A robot's cables rise through the middle of its waist reducer, which is full of grease and turning parts. This part keeps the two apart. Heights are from its seat in the base.
- Seat: a round pocket 100 mm across and 9 mm deep, with four M4 threads on an 86 mm circle. The reducer stands over the pocket.
- Reducer bore: 71 mm. Its fixed carrier starts at 9 mm and must be sealed to this part near its lower end. The input above it turns.
- A 70 x 85 x 8 mm lip seal in the turret runs on this part between 134 and 142 mm, at up to 32 rpm. It is pushed on from above.
- The cables need a 63 mm bore and must not meet a sharp edge. They end their guided way at about 160 mm, on a rubber edge ring that is pushed 10 mm into the top of the bore and covers the rim out to 67 mm.
- Make 300 a year.

The bore and the lip seal leave a wall of (70 - 63) / 2 = 3.5 mm, with 0.5 mm of air to the turning input. That calls for a true, smooth tube, so it is turned from hollow C45 bar and blackened. Turning alone won't do under the lip seal: it leaves a fine spiral that can carry grease past the lip, and C45 as supplied, at about 200 HB, is soft enough for the lip to wear a groove. So a band from 130 to 146 mm, 4 mm past the seal at each end, is turned 0.3 mm over size, induction-hardened to at least 45 HRC and plunge-ground to 70 mm, Ra 0.2 to 0.8 µm. The hard skin is about 1 mm deep, which leaves 2.5 mm of tough wall under it.

A 4 mm flange is turned in one piece with it. With 4 mm screw heads on top it fills 8 of the pocket's 9 mm.

An O-ring of 2 mm cord seals the carrier. Its groove is 67.8 mm in diameter, centred 22 mm above the seat, and still leaves 2.4 mm of wall. The joint there doesn't move, so an O-ring is enough.

The tube is 159 mm long. Its last 4 mm taper from 70 to 67 mm, so that the lip seal slides on without folding. Both ends of the bore are chamfered 1 mm: the lower one for the cables, the upper one to lead in the rubber ring over which they bend.

CAD program (build123d, mm):

```python
"""Cable sleeve."""

import math
from collections import namedtuple
from build123d import *

UP = (0, 0, 1)
DOWN = (0, 0, -1)
SIDE = Plane.XZ  # side view: sketch x and y are x and z, heights run to the robot's right
END = Plane.YZ  # end view: sketch x and y are y and z, heights run forward
DRAFT = 1.5
STOCK = 3  # on cast faces that are machined
EDGE_BREAK, EDGE_STRAY = 0.8, 1  # the chamfer where such a face meets the cast skin, and how far it runs on past the skin as drawn


def facing(way, at=(0, 0, 0)):
    """The plane through a point that looks along way."""
    return Plane(origin=at, z_dir=way, x_dir=(0, 1, 0) if abs(Vector(way).X) > 0.9 else (1, 0, 0))


def polar(r, angle):
    return r * math.cos(math.radians(angle)), r * math.sin(math.radians(angle))


def circle_of(way, at, pcd, count, start=0):
    """The points of a bolt circle."""
    return [facing(way, at).from_local_coords(polar(pcd / 2, start + 360 * k / count)) for k in range(count)]


def arcs_of(outline, inset=0):
    """An outline is a band laid anticlockwise round circles (x, y, r), a hollow where r is negative. Gives each circle's arc: start, middle, end, centre, radius."""
    circles, headings, out = [(x, y, r - inset) for x, y, r in outline], [], []
    for (x0, y0, r0), (x1, y1, r1) in zip(circles, circles[1:] + circles[:1]):
        headings.append(math.atan2(y1 - y0, x1 - x0) - math.asin((r1 - r0) / math.hypot(x1 - x0, y1 - y0)))
    for (x, y, r), come, go in zip(circles, headings[-1:] + headings, headings):
        turn = (go - come) % math.tau if r > 0 else -((come - go) % math.tau)
        out.append((*[(x + r * math.sin(a), y - r * math.cos(a)) for a in (come, come + turn / 2, go)], (x, y), r))
    return out


def outline_wire(outline, inset=0):
    if len(outline) == 1:
        return Wire.make_circle(outline[0][2] - inset, Plane(origin=outline[0][:2]))
    arcs = arcs_of(outline, inset)
    return Wire([e for a, b in zip(arcs, arcs[1:] + arcs[:1]) for e in (Edge.make_three_point_arc(*a[:3]), Edge.make_line(a[2], b[0]))])


def outline_face(outline, inset=0):
    return Face(outline_wire(outline, inset))


def drafted(outline, plane, start, end, edge=0, inset=0, draft=DRAFT):
    """The outline drawn from height start to end with draft, its far edge rounded."""
    taper = abs(end - start) * math.tan(math.radians(draft))
    solid = Solid.make_loft([Pos(0, 0, start) * outline_wire(outline, inset), Pos(0, 0, end) * outline_wire(outline, inset + taper)], ruled=True)
    if edge:
        solid = solid.fillet(edge, solid.edges().group_by(Axis.Z)[-1 if end > start else 0])
    return plane.location * solid


def turned(profile, way=UP, at=(0, 0, 0)):
    """A profile of (diameter, height) or (diameter, height, fillet) revolved about way."""
    face = Face(Wire.make_polygon([(p[0] / 2, 0, p[1]) for p in profile]))
    for d, h, r in (p for p in profile if len(p) == 3):
        face = face.fillet_2d(r, [face.vertices().sort_by_distance((d / 2, 0, h))[0]])
    return facing(way, at).location * Solid.revolve(face, 360, Axis.Z)


def rod(d, start, end, way=UP, at=(0, 0, 0)):
    return Solid.make_cylinder(d / 2, end - start, facing(way, at).offset(start))


def cornered(profile):
    """A profile of (diameter, height), with the chamfer that a third number asks for cut off that corner."""
    out = []
    for before, p, after in zip(profile[-1:] + profile, profile, profile[1:] + profile[:1]):
        for q in (before, after) if len(p) == 3 else (p,):
            f = p[2] / math.hypot((q[0] - p[0]) / 2, q[1] - p[1]) if len(p) == 3 else 0
            out.append((p[0] + (q[0] - p[0]) * f, p[1] + (q[1] - p[1]) * f))
    return out


def half_section(profile):
    """The sketch of a turned piece, to be revolved about z."""
    return Face(Wire.make_polygon([(d / 2, 0, z) for d, z in cornered(profile)]))


Faced = namedtuple("Faced", "name way level outline high", defaults=[STOCK + 2])  # an open face
Rim = namedtuple("Rim", "name way level outline high", defaults=[STOCK + 2])  # a face that runs along an outline
Pocket = namedtuple("Pocket", "name way level outline high")  # a floor at level, with walls
Seat = namedtuple("Seat", "name way at d depth cored lead", defaults=[0, 0])  # a round pocket from its mouth; cored: the hole that is there
Drilled = namedtuple("Drilled", "name way points d depth")
Reamed = namedtuple("Reamed", "name way points d depth past", defaults=[1.5])  # past: how far the drilling goes on beyond the reamer
Tapped = namedtuple("Tapped", "name way points m depth pitch hole", defaults=[None, None])  # hole: the depth of a drilling that goes on past the thread
Spotted = namedtuple("Spotted", "name way points d high")  # a flat seat for a head, at the points
Bored = namedtuple("Bored", "name way at d depth")  # a roughed hole that is finished from its far side, in line with another
Chamfered = namedtuple("Chamfered", "name way at d size")  # the mouth of such a hole
Broken = namedtuple("Broken", "name way level outline")  # the outer edge of a face, chamfered all round
Eased = namedtuple("Eased", "name way level outline")  # a straight edge, chamfered by a cone that runs beside it between two circles
PITCH = {3: 0.5, 4: 0.7, 5: 0.8, 6: 1, 8: 1.25, 10: 1.5, 12: 1.75}
CLEARANCE = {3: 3.4, 4: 4.5, 5: 5.5, 6: 6.6, 8: 9, 10: 11, 12: 13.5, 16: 18}
DRILL_POINT = 0.18  # height of a 140 degree point, in diameters
REAM_UNDER = 0.2


def view_of(way, level):
    """The top, side or end view that way looks out of, laid at that level."""
    plane = END if way[0] else SIDE if way[1] else Plane.XY
    return plane.offset(-level if way[1] else level)


def pilot_of(cut):
    """Diameter and depth of the hole that is drilled for a feature."""
    if isinstance(cut, Tapped):
        pitch = cut.pitch or PITCH[cut.m]
        return round(cut.m - pitch + 1e-6, 1), cut.hole or cut.depth + 2.5 * pitch
    return (cut.d - REAM_UNDER, cut.depth + cut.past) if isinstance(cut, Reamed) else (cut.d, cut.depth)


def cutters(cut):
    """What a feature takes away."""
    if isinstance(cut, (Faced, Rim, Pocket)):
        return [Solid.extrude(view_of(cut.way, cut.level) * outline_face(cut.outline, -2 * isinstance(cut, Rim)), Vector(cut.way) * cut.high)]
    if isinstance(cut, Seat):
        mouth = [(cut.d, -cut.lead), (cut.d + 2 * cut.lead, 0)] if cut.lead else [(cut.d, 0)]
        return [turned([(0, 0), (0, -cut.depth), (cut.d, -cut.depth), *mouth], cut.way, cut.at)]
    if isinstance(cut, Bored):
        return [rod(cut.d, -cut.depth, 0, cut.way, cut.at)]
    if isinstance(cut, Chamfered):
        return [turned([(0, 0), (0, -cut.size), (cut.d, -cut.size), (cut.d + 2 * cut.size, 0)], cut.way, cut.at)]
    if isinstance(cut, (Broken, Eased)):
        view = view_of(cut.way, cut.level)
        deep = -view.z_dir.dot(Vector(cut.way)) * (EDGE_BREAK + EDGE_STRAY)
        if isinstance(cut, Eased):
            return [drafted(cut.outline, view, 0, 0.9 * deep, draft=45)]
        return [drafted(cut.outline, view, deep, -deep / 4, 0, -EDGE_STRAY, 0) - drafted(cut.outline, view, 1.1 * deep, -deep / 2, 0, EDGE_BREAK - 1.1 * abs(deep), 45)]
    if isinstance(cut, Spotted):
        return [rod(cut.d, 0, cut.high, cut.way, p) for p in cut.points]
    (d, depth), size = pilot_of(cut), cut[3]
    step = [] if size == d else [(d, -cut.depth), (size, -cut.depth)][depth == cut.depth:]
    return [turned([(0, 0), (0, -depth - DRILL_POINT * d), (d, -depth), *step, (size, 0)], cut.way, p) for p in cut.points]


def machine(cuts):
    """Cuts the features into the part that is being built."""
    for cut in cuts:
        add(cutters(cut), mode=Mode.SUBTRACT)


Reducer = namedtuple("Reducer", "out_d out_bolts body_d length flange_d flange bolts bore input_d input race ratio grams dowel drain", defaults=[None, None])
J1_GEAR = Reducer(176, (140, 12, 12), 200, 70, 250, (18, 38), (228, 16, 10), 71, 84, (26, 82), (176, (14, 58), 12), 36.75, (7600, 10400, 1100, 200), (8, 70), (0, 70, 0))
SLEEVE_D, SLEEVE_BORE, SLEEVE_FLANGE, SLEEVE_Z, SLEEVE_TOP = 70, 63, 100, 171, 330
SLEEVE_BOLTS = circle_of(UP, (0, 0, 0), 86, 4, 45)


def shaft_groove(bore, middle):
    """Diameter, start and end of the groove for an O-ring of 2 mm cord, which that bore squeezes by a fifth."""
    return bore - 3.2, middle - 1.35, middle + 1.35


SLEEVE_FLANGE_T, SLEEVE_RING_Z = 4, 22
SLEEVE_GROOVE = shaft_groove(J1_GEAR.bore, SLEEVE_RING_Z)  # keeps the grease of J1 out of the base
# The lip seal's track, from 130 to 146, is induction-hardened to at least 45 HRC and plunge-ground to SLEEVE_D, Ra 0.2 to 0.8
SLEEVE = [(SLEEVE_BORE, 0, 1), (SLEEVE_FLANGE - 0.1, 0, 0.5), (SLEEVE_FLANGE - 0.1, SLEEVE_FLANGE_T, 0.5), (SLEEVE_D, SLEEVE_FLANGE_T), (SLEEVE_D, SLEEVE_TOP - SLEEVE_Z - 4), (SLEEVE_D - 3, SLEEVE_TOP - SLEEVE_Z), (SLEEVE_BORE, SLEEVE_TOP - SLEEVE_Z, 1)]
SLEEVE_CUTS = [Drilled("Screws", DOWN, SLEEVE_BOLTS, CLEARANCE[4], SLEEVE_FLANGE_T + 1)]
profile = SLEEVE
groove = SLEEVE_GROOVE
cuts = SLEEVE_CUTS

d, start, end = groove
with BuildPart() as tube:
    revolve(half_section(profile), Axis.Z)
    revolve(half_section([(d, start), (d + 6, start), (d + 6, end), (d, end)]), Axis.Z, mode=Mode.SUBTRACT)
    machine(cuts)

result = tube.part
```
